A pleated cloth bellows hides the lift of a mobile robot, and each of its two ends needs a firm frame to be clamped on, 400 a year. The cuff is an octagon, 452 mm inside across its four main sides, which are about 217 mm long; strips press it on with M4 × 10 screws at the middle and 72 mm either side of it on each main side, through 3.5 mm of strip and cloth. The frame is held flat against a cover or a table by eight M4 × 20 screws at (±92, ±216) and (±216, ±92) mm from the centre, with nothing proud on the far face. At the top it surrounds an octagonal plate, 408 mm across.

Screws enter this frame from two directions, through its face and into its edge, and that sets its thickness. At 12 mm, an M4 thread in the middle of the edge keeps 4 mm of metal on either side.

The ring is laser-cut from 6061-T6 aluminium plate. Outside it is 452 mm across, to fill the cuff, with corners rounded to 6 mm so that they don't cut the cloth. Inside it is 412 mm across, which clears the plate by 2 mm all round. That leaves a ring 20 mm wide.

The twelve edge threads are 9 mm deep, for the 6.5 mm of screw that gets through strip and cloth. The eight face holes are countersunk. They sit 20 mm along from the nearest edge threads, so the two sets don't meet. One shape serves both ends, simply turned over.

CAD program (CadQuery, mm):

```python
"""Bellows flange."""

import math
import cadquery as cq

BELLOWS_HALF = 230
BELLOWS_CUT = 120
FLANGE_HALF, FLANGE_IN, FLANGE_T = 226, 206, 12
FLANGE_SCREWS = [p for a in (-92, 92) for b in (-216, 216) for p in ((a, b), (b, a))]
CLAMP_SCREWS = (-72, 0, 72)
PITCH = {3: 0.5, 4: 0.7, 5: 0.8, 6: 1, 8: 1.25, 12: 1.75}
TAP_DRILL = {3: 2.5, 4: 3.3, 5: 4.2, 6: 5, 8: 6.8, 12: 10.2}
CLEARANCE = {3: 3.4, 4: 4.5, 5: 5.5, 6: 6.6, 8: 9}
SUNK_HEAD = 2.24  # times the thread, ISO 10642


def drilled(part, plane, points, d, depth):
    return part.copyWorkplane(cq.Workplane(plane)).pushPoints(points).hole(d, depth)


def pilot_depth(d, depth):
    return depth + 2.5 * PITCH[d]


def tapped(part, plane, points, d, depth):
    """Blind threads, each with the tap drill's hole under it."""
    part = drilled(part, plane, points, d, depth)
    return drilled(part, plane, points, TAP_DRILL[d], pilot_depth(d, depth))


def countersunk(part, plane, points, d):
    return (
        part.copyWorkplane(cq.Workplane(plane))
        .pushPoints(points)
        .cskHole(CLEARANCE[d], SUNK_HEAD * d, 90)
    )


def octagon(half):
    """An outline that runs parallel to the bellows' crests."""
    flat = BELLOWS_HALF - BELLOWS_CUT - (BELLOWS_HALF - half) * math.tan(math.pi / 8)
    return [(half, -flat), (half, flat), (flat, half), (-flat, half), (-half, flat), (-half, -flat), (-flat, -half), (flat, -half)]


def rounded_octagon(half, radius, height):
    return cq.Workplane("XY").polyline(octagon(half)).close().extrude(height).edges("|Z").fillet(radius)


def round_the_cuff(half, z):
    """The planes of the four main flats, looking outward."""
    return [
        cq.Plane(origin=(x * half, y * half, z), xDir=(-y, x, 0), normal=(x, y, 0))
        for x, y in ((0, -1), (1, 0), (0, 1), (-1, 0))
    ]


flange = rounded_octagon(FLANGE_HALF, 6, FLANGE_T).cut(rounded_octagon(FLANGE_IN, 10, FLANGE_T))
flange = countersunk(flange, cq.Plane(origin=(0, 0, FLANGE_T)), FLANGE_SCREWS, 4)
for side in round_the_cuff(FLANGE_HALF, FLANGE_T / 2):
    flange = tapped(flange, side, [(x, 0) for x in CLAMP_SCREWS], 4, 9)

result = flange
```
